- Foot of a hand-set needle positioner. It stands metal to metal on a flat platen, held by suction at 60 kPa below atmosphere. Datum: centre of the underside, X forward, Z up.
- Seal: a nitrile ring with a foot 38.5 inside, 41.5 outside, its top at Z 1.35. Its lip seals at 47.6 and reaches 48 across.
- On top: a rail plate 57 x 50.8 with M3 threads at X 21, Y ±21 and X -21, Y 21.
- Rear face: a hose barb, M5, entering 6 mm at Y 14.
- Side face at -Y: a vent valve at X -20.5. Its M6 x 0.75 gland enters 7.5 mm, with a 4.8 x 1 O-ring under the head. Behind it work a 4.6 mm poppet and a 4 mm spring, which stands 21 mm deep.
- 40 N down, 90 mm ahead of centre, must not tip it.
- At most 75 mm wide and 70 g.
- Wiped with isopropanol; 500 a year.

The foot has to hold against tipping and still stand on metal, so that its height doesn't change with the vacuum.

The lip encloses 1,780 mm², and 60 kPa on that gives 107 N. With a base 50.8 mm square, the push acts 65 mm beyond the front edge and needs 40 × 65/25.4 = 102 N. A shorter base would soon tip.

A 49 mm recess lies inside the metal rim, 0.6 mm deep in the middle. Round its edge, from 38.5 mm out to 49 mm, runs a groove 1.35 mm deep. It takes the ring's foot, which its inner wall centres, and leaves the lip room to bend.

The valve bore lies above that groove. At 9.5 mm thick, the block keeps 0.8 mm of metal between them. A port straight down from the valve would open into the groove, so it slants at 50° and comes out inside the ring. The valve fills one corner; the screws take the other three, with their heads sunk from below.

It is milled from aluminium 6061-T6 and black anodised. It weighs about 58 g; steel would weigh 170 g.

The model, in FreeCAD:

```python
"""Base."""

import math
import FreeCAD as App
import Part
from FreeCAD import Vector

IN = 25.4
LEAD_D, LEAD = 4.76, IN / 100  # 3/16-100 UNS, not cut in this part
PITCH = {2: 0.4, 2.5: 0.45, 3: 0.5, 4: 0.7, 5: 0.8, 6: 0.75, 8: 0.75, LEAD_D: LEAD}
TAP_DRILL = {2: 1.6, 2.5: 2.05, 3: 2.5, 4: 3.3, 5: 4.2, 6: 5.25, 8: 7.25, LEAD_D: 4.5}
CLEAR = {2.5: 2.9, 3: 3.4}
BASE_THREAD = 3
DRILL_POINT = 140
EDGE = 0.2  # broken edges
BASE_W = 2 * IN
BASE_H = 3 / 8 * IN
POCKET_D, POCKET_H = 49, 0.6
RING_ID, RING_GROOVE_H = 38.5, 1.35  # the lip ring's groove runs round the pocket's edge
BASE_SCREW_AT = 21  # from below, outside the ring, in the three corners that the valve leaves free
BASE_SCREW_GRIP = 5.5
BASE_CBORE_D = 6
PORT_Z = BASE_H / 2
PASSAGE_D, PORT_D, PORT_TAP_L = 2, 1.5, 7.5
BARB_Y, BARB_PORT_X = 14, -10
BARB_THREAD = 5
VENT_X = -20.5
GLAND_THREAD = 6
GLAND_TAP_L = 9
GLAND_SEAT_D, GLAND_SEAT_H = 6.4, 1.5
VENT_BORE_L, VENT_PASSAGE_D = 21, 2.5
VENT_PORT_SLANT = 50  # its port passes over the lip ring into the pocket
BASE_SCREWS = [(x * BASE_SCREW_AT, y * BASE_SCREW_AT) for x, y in ((1, -1), (1, 1), (-1, 1))]
BARB_PASSAGE_DEPTH, VENT_PASSAGE_DEPTH = BASE_W / 2 + BARB_PORT_X + 1, BASE_W / 2 + 1.5
VENT_PORT_L = (PORT_Z - POCKET_H) / math.cos(math.radians(VENT_PORT_SLANT))
VENT_FACE = App.Placement(Vector(VENT_X, -BASE_W / 2, PORT_Z), App.Rotation(Vector(0, 0, 1), Vector(0, -1, 0)))
VENT_PORT = App.Placement(Vector(VENT_X, 0, PORT_Z), App.Rotation(Vector(0, 1, 0), 180 - VENT_PORT_SLANT))
BARB_FACE = App.Placement(Vector(-BASE_W / 2, BARB_Y, PORT_Z), App.Rotation(Vector(0, 0, 1), Vector(-1, 0, 0)))


def bore(d, depth):
    """A flat-bottomed hole, down from the origin."""
    return Part.makeCylinder(d / 2, depth, Vector(0, 0, -depth))


def drilled(d, depth):
    """A blind hole with its drill point, down from the origin."""
    point = d / 2 / math.tan(math.radians(DRILL_POINT / 2))
    cone = Part.makeCone(0, d / 2, point, Vector(0, 0, -depth - point))
    return bore(d, depth).fuse(cone)


def tap_drill_depth(d, depth):
    return depth + 2 * PITCH[d]


def tapped(d, depth):
    """A blind thread and its tap drill's hole, down from the origin."""
    return bore(d, depth).fuse(drilled(TAP_DRILL[d], tap_drill_depth(d, depth)))


def seat(d, depth):
    """A flat-bottomed bore with a lead-in, down from the origin."""
    return bore(d, depth).fuse(Part.makeCone(d / 2, d / 2 + EDGE, EDGE, Vector(0, 0, -EDGE)))


base = Part.makeBox(BASE_W, BASE_W, BASE_H, Vector(-BASE_W / 2, -BASE_W / 2, 0))
base = base.makeChamfer(EDGE, [e for e in base.Edges if e.BoundBox.ZLength > BASE_H / 2])
base = base.makeChamfer(EDGE, [e for e in base.Edges if e.BoundBox.ZLength < BASE_H / 2])
base = base.cut(Part.makeCylinder(POCKET_D / 2, POCKET_H))

# groove for the lip ring, which its inner wall centres
groove = Part.makeCylinder(POCKET_D / 2, RING_GROOVE_H).cut(Part.makeCylinder(RING_ID / 2, RING_GROOVE_H))
base = base.cut(groove).removeSplitter()

for x, y in BASE_SCREWS:
    base = base.cut(Part.makeCylinder(CLEAR[BASE_THREAD] / 2, BASE_H, Vector(x, y, 0)))
    base = base.cut(Part.makeCylinder(BASE_CBORE_D / 2, BASE_H - BASE_SCREW_GRIP, Vector(x, y, 0)))

# M5 pneumatic port
for hole in (
    tapped(BARB_THREAD, PORT_TAP_L),
    drilled(PASSAGE_D, BARB_PASSAGE_DEPTH),
):
    base = base.cut(hole.transformed(BARB_FACE.toMatrix()))

for hole in (
    seat(GLAND_SEAT_D, GLAND_SEAT_H),
    bore(GLAND_THREAD, GLAND_TAP_L),
    bore(TAP_DRILL[GLAND_THREAD], VENT_BORE_L),
    drilled(VENT_PASSAGE_D, VENT_PASSAGE_DEPTH),
):
    base = base.cut(hole.transformed(VENT_FACE.toMatrix()))

base = base.cut(Part.makeCylinder(PORT_D / 2, PORT_Z, Vector(BARB_PORT_X, BARB_Y, 0)))
vent_port = Part.makeCylinder(PASSAGE_D / 2, 2 * VENT_PORT_L)
base = base.cut(vent_port.transformed(VENT_PORT.toMatrix()))

result = base.removeSplitter()
Part.show(result)
```
